The drive wheel of an indoor serving robot rides on a swing arm, a 5 mm steel plate, and this part is the arm's pivot barrel. It is fixed square through the plate, centred on its mid-plane; the hole is cut to suit, and the plate reaches 15 mm beyond the pivot axis. Two flanged bronze bushes go into its ends, for a 10 mm pin: 14 mm outside with a press allowance, 12 mm long, with flanges 2 mm thick and 18 mm across. The fork that holds the pin is 48.6 mm wide inside. At worst, with the loaded robot tipping onto that wheel, the pivot takes 250 N across the pin and 27 N m that tries to cock it. The arm swings a few degrees. 800 are needed a year.

The cocking moment matters most, so I set the bushes as far apart as the fork allows. Fork width less two flanges and 0.6 mm of play gives a length of 44 mm. The bushes' middles are then 32 mm apart and each takes 27 / 0.032 = 844 N, plus half of the 250 N. Over 10 x 12 mm that is about 8 MPa. Bushes set end to end in a 24 mm barrel would see about 20.

The barrel is welded into the plate, so I choose S235, which welds well, and turn it from bar. An outside diameter of 20 mm leaves a 3 mm wall and nearly 5 mm of plate round it. The 14 mm bore is finished after welding, because the heat pulls it out of round, and is kept free of zinc. All end edges have 0.5 mm chamfers, which also lead the bushes in.

The part in CadQuery (millimetres):

```python
"""Pivot sleeve."""

import cadquery as cq

SLEEVE_D = 20
SLEEVE_BORE = 14
SLEEVE_LONG = 44

result = (
    cq.Workplane("XY")
    .workplane(offset=-SLEEVE_LONG / 2)
    .circle(SLEEVE_D / 2)
    .circle(SLEEVE_BORE / 2)
    .extrude(SLEEVE_LONG)
    .faces("<Z or >Z")
    .edges()
    .chamfer(0.5)
)
```
